Please design the cover that closes a steering servo from below and shuts its motor in. Datum: cable-end face, centre plane, underside of the cover; mm, heights upward.

- It meets the case at 6.2, outline 28.5 x 13.2, corners R0.6. The case has tongues 0.55 in from the outside that reach 0.6 down and stop 3.4 short of each corner.
- Motor: axis at x 20.67, Ø12 with two flats 10 apart that face the side walls, rear face at 1.8, with a Ø4 boss down to 1.2. Two 0.6 wires run beside the boss.
- Four screws from below, 1.8 in from the sides: shank 1.5, head Ø2.85 x 1.24. The servo stands on the heads, which should show 0.5.
- A soft cable sleeve, 5.6 x 3.2 at its neck, leaves through the cable-end wall, centred at 5.1. It must be squeezed to 5.0 x 2.8; the case above takes the top 0.3 of that opening.

Spray and dust outside; sealant is brushed over the joint. 200,000 a year.

This is a plain tray, moulded in PA6-GF30 with a straight pull and 0.6 degree of draft. Its 1 mm floor lies 0.2 mm under the motor's boss, so the motor cannot drop out even if its bond fails.

The screw heads sit in corner recesses 0.75 mm deep and stand 0.49 mm proud. Above each recess a solid post runs up to the seam, so the screws press on a column and not on the floor. Inside, 0.9 mm of wall goes round and over each recess.

As the servo rests on its screw heads, the middle of the underside touches nothing, and the gate can go there if its stub is trimmed below 0.4 mm. A stepped rim takes the case's tongues with 0.03 mm of play. The notch for the cable sleeve is open at the top, so the cover slides up over the sleeve and squeezes it as the screws close.

The model, in CadQuery:

```python
"""Bottom cover. Origin: cable end, on the bottom face."""

import math
import cadquery as cq

CASE_L, CASE_W, CORNER_R = 28.5, 13.2, 0.6
WALL = 1.0
DRAFT = 0.6
BOTTOM_H = 6.2
TONGUE_INSET, TONGUE_H, TONGUE_PLAY, TONGUE_ROOM = 0.55, 0.6, 0.03, 0.1  # stepped rim at the seam
INSIDE_R = 0.3
SCREW_HEAD_H = 1.24
SCREW_INSET = 1.8
SCREW_CLEARANCE_D = 1.7
POST = 3.3  # side of a corner post, and of the recess for a screw head
POST_R = 1.5
RECESS_H = 0.75
BOTTOM_Z = round(SCREW_HEAD_H - RECESS_H, 2)  # the servo stands on its screw heads
LOWER_SEAM_Z = BOTTOM_Z + BOTTOM_H
EDGE_R = 0.2
RECESS_WALL = 0.9  # over each screw recess
LEAD_Z = LOWER_SEAM_Z - 1.1
NOTCH_W, NOTCH_H = 5.0, 2.8  # through the end wall
CENTRE = (CASE_L / 2, 0)
SCREWS = [(x, side * (CASE_W / 2 - SCREW_INSET)) for x in (SCREW_INSET, CASE_L - SCREW_INSET) for side in (-1, 1)]


def level(z):
    return cq.Workplane("XY", origin=(*CENTRE, z))


def lean(height):
    """How far a drafted wall moves in over this height."""
    return height * math.tan(math.radians(DRAFT))


def corner_squares(side, radius, height):
    return (
        level(0)
        .rarray(CASE_L, CASE_W, 2, 2)
        .rect(2 * side, 2 * side)
        .extrude(height)
        .edges("|Z")
        .fillet(radius)
    )


def between_posts(inset, side, radius):
    """The case outline, moved in, without its four corner posts."""
    return (
        cq.Sketch()
        .rect(CASE_L - 2 * inset, CASE_W - 2 * inset)
        .rarray(CASE_L, CASE_W, 2, 2)
        .rect(2 * side, 2 * side, mode="s")
        .reset()
        .vertices("not (<X or >X or <Y or >Y)")
        .fillet(radius)
        .reset()
    )


def room_section(inset):
    return (
        between_posts(WALL + inset, POST + inset, POST_R + inset)
        .vertices("<X or >X or <Y or >Y")
        .fillet(1.5 * INSIDE_R)
        .reset()
    )


def room(mouth, depth):
    """The drafted inside of the cover, from its mouth down, between its four screw posts."""
    floor = room_section(lean(depth)).moved(cq.Location(cq.Vector(0, 0, -depth)))
    return (
        level(mouth)
        .placeSketch(room_section(0), floor)
        .loft(ruled=True)
        .faces("<Z")
        .edges()
        .fillet(INSIDE_R)
    )


def relief_notch(seam_z):
    """The way through the end wall for the neck of the strain relief, in a piece whose origin is at seam_z."""
    return (
        cq.Workplane("YZ", origin=(-WALL, 0, LEAD_Z - seam_z))
        .rect(NOTCH_W, NOTCH_H)
        .extrude(3 * WALL)
    )


cover = (
    level(BOTTOM_H)
    .placeSketch(cq.Sketch().rect(CASE_L, CASE_W).vertices().fillet(CORNER_R).reset())
    .extrude(-BOTTOM_H, taper=DRAFT)
    .cut(corner_squares(POST, POST_R, RECESS_H))
    .faces("<Z")
    .edges()
    .fillet(EDGE_R)
)

# Room for the wires and the motor's end; its floor shuts the motor in
cover = cover.cut(
    room(BOTTOM_H, BOTTOM_H - WALL).cut(
        corner_squares(POST + RECESS_WALL, POST_R + RECESS_WALL, RECESS_H + RECESS_WALL)
    )
)

# Room in the rim for the tongues of the middle case
rebate = (
    level(BOTTOM_H)
    .placeSketch(between_posts(TONGUE_INSET - TONGUE_PLAY, POST, POST_R))
    .extrude(-TONGUE_H - TONGUE_ROOM)
)
cover = cover.cut(rebate).cut(relief_notch(BOTTOM_Z))

screw_holes = (
    cq.Workplane("XY", origin=(0, 0, BOTTOM_H))
    .pushPoints(SCREWS)
    .circle(SCREW_CLEARANCE_D / 2)
    .extrude(-BOTTOM_H, taper=DRAFT)
)

result = cover.cut(screw_holes)
```
